Instruments on a towed underwater sled sit on blocks threaded along two coated aluminium tubes. Outside each end block a collar is locked to the tube. This part fills the space between them, so that the block can't creep outward.

- Tube: 20 mm diameter, epoxy coated; the part slides on from the end, over about 70 mm.
- Block face 482 mm from the tube's middle, collar face at 488 mm. The collar is 40 mm in diameter.
- Axial load: 75 N, if the sled lands on its end.
- Seawater to 300 m, with silt; it must not scratch the coat.
- 80 a year.

The load is tiny, so the tube's coat decides the material: acetal is softer than the epoxied aluminium, doesn't corrode and takes up little water. At 80 a year it is turned from rod, with no tool to pay for.

The length is the 6 mm between the faces. A bore of 20.5 mm slides over the coated tube with 0.25 mm all round. The outside matches the collar's 40 mm, so the whole of the collar's face backs it; 75 N over about 700 mm² is 0.11 MPa. All edges are broken by 0.5 mm, which leads the ring onto the tube and leaves no sharp corner to scrape it.

CAD program (build123d, mm):

```python
"""End ring."""

from build123d import *

TUBE_FIT = 20.5
SLEEVE_D = 40
END_RING_L = 6
EDGE = 0.5


def half_section(points):
    """(radius, z) corners, to be revolved about z."""
    with BuildSketch(Plane.XZ) as section:
        Polygon(*points, align=None)
    return section.sketch


def ring_section(outer, bore, length, edge=EDGE, lead=EDGE):
    r, b = outer / 2, bore / 2
    return [(b + lead, length), (r - edge, length), (r, length - edge), (r, edge), (r - edge, 0), (b + lead, 0), (b, lead), (b, length - lead)]


END_RING_SECTION = ring_section(SLEEVE_D, TUBE_FIT, END_RING_L)
points = END_RING_SECTION

with BuildPart() as piece:
    revolve(half_section(points), Axis.Z)

result = piece.part
```
